- The fixed axle on which the spring-driven rocker of a switch turns, through 76 degrees.
- Datum: top face of the steel mounting plate, 3 mm thick, with a 10.2 mm hole for the post. The plate's underside must stay flush.
- The rocker's hub stands on that face: bore 10.2 mm, length 18 mm, with 0.4 mm of end play wanted.
- A standard E-clip for a 10 mm shaft keeps the hub on.
- Worst load, with the switch jammed and the handle forced: 340 N sideways at 30 mm above the plate, and 280 N at right angles to it at 12 mm.
- Greased, indoors, plated after joining.
- Yearly need: 3,000.

This is a cantilever, so bending at the plate decides the bar's size. The two loads give 10.2 and 3.4 N·m, together 10.7 N·m. On a 10 mm round that is 10,700 / 98 = 109 MPa, well inside the 355 MPa of S355. I choose that steel because the post is plug-welded into the plate, and leaded free-cutting steel welds badly.

The hub runs directly on the plate, so the post needs no shoulder and stays 10 mm from end to end: stock bar, turned only for its groove and a chamfer at each end. Its foot stops 1 mm short of the plate's underside and leaves room for a weld that can be dressed flush.

That weld, not the bar, is the weak spot. At the foot's end, 2 mm below the datum, the loads give 11.6 N·m. Round a square-cut foot the weld would be a ring 10.2 mm across and 1 mm deep. That is 11,600 / 82 = 141 MPa in shear, and mild steel yields at about 136 MPa: a miss of about 4%. So the foot has a chamfer of 1 mm x 45°. It makes the weld 2 mm deep at the hole's wall, and the stress falls to 11,600 / 163 = 71 MPa, about half of yield.

The groove starts 18.4 mm above the plate, for the hub and its play. It is 8 mm in diameter and lies above the hub, where no bending reaches it. Another 2 mm of bar backs the clip.

The model, in build123d:

```python
"""Rocker post. Its foot is at z = 0, 2 mm below the plate's top face."""

from build123d import *

PLAY = 0.2
GROOVE_W, PIN_END = 1.1, 2                  # for DIN 6799 clips; what stands beyond the groove
CLIPS = {10: (8, 16, 1), 8: (7, 14, 0.9), 5: (4, 9, 0.7)}     # by shaft: groove, outside, thickness
SUNK = 1                                    # rods and posts end so deep in their holes, for a plug weld
FOOT_CHAMFER = 1                            # lets the plug weld reach deeper down the hole's wall
HOUSING_T = 3
ROCKER_HUB = (16, 18)
ROCKER_POST = (10, 10, HOUSING_T - SUNK, ROCKER_HUB[1] + 2 * PLAY)
LOW = (Align.CENTER, Align.CENTER, Align.MIN)


def clip_groove(d, z, width=GROOVE_W):
    """For a DIN 6799 clip, upward from z."""
    with Locations((0, 0, z)):
        Cylinder(d / 2, width, align=LOW, mode=Mode.SUBTRACT)
        Cylinder(CLIPS[d][0] / 2, width, align=LOW)


def post(d, foot, height, journal):
    """Stands on a plug-welded foot; a clip keeps its lever on."""
    with BuildPart() as part:
        Cylinder(foot / 2, height, align=LOW)
        Cylinder(d / 2, height + journal + GROOVE_W + PIN_END, align=LOW)
        chamfer(part.edges().sort_by(Axis.Z)[-1], 0.6)
        chamfer(part.edges().sort_by(Axis.Z)[0], FOOT_CHAMFER)
        clip_groove(d, height + journal)
    return part.part


result = post(*ROCKER_POST)
```
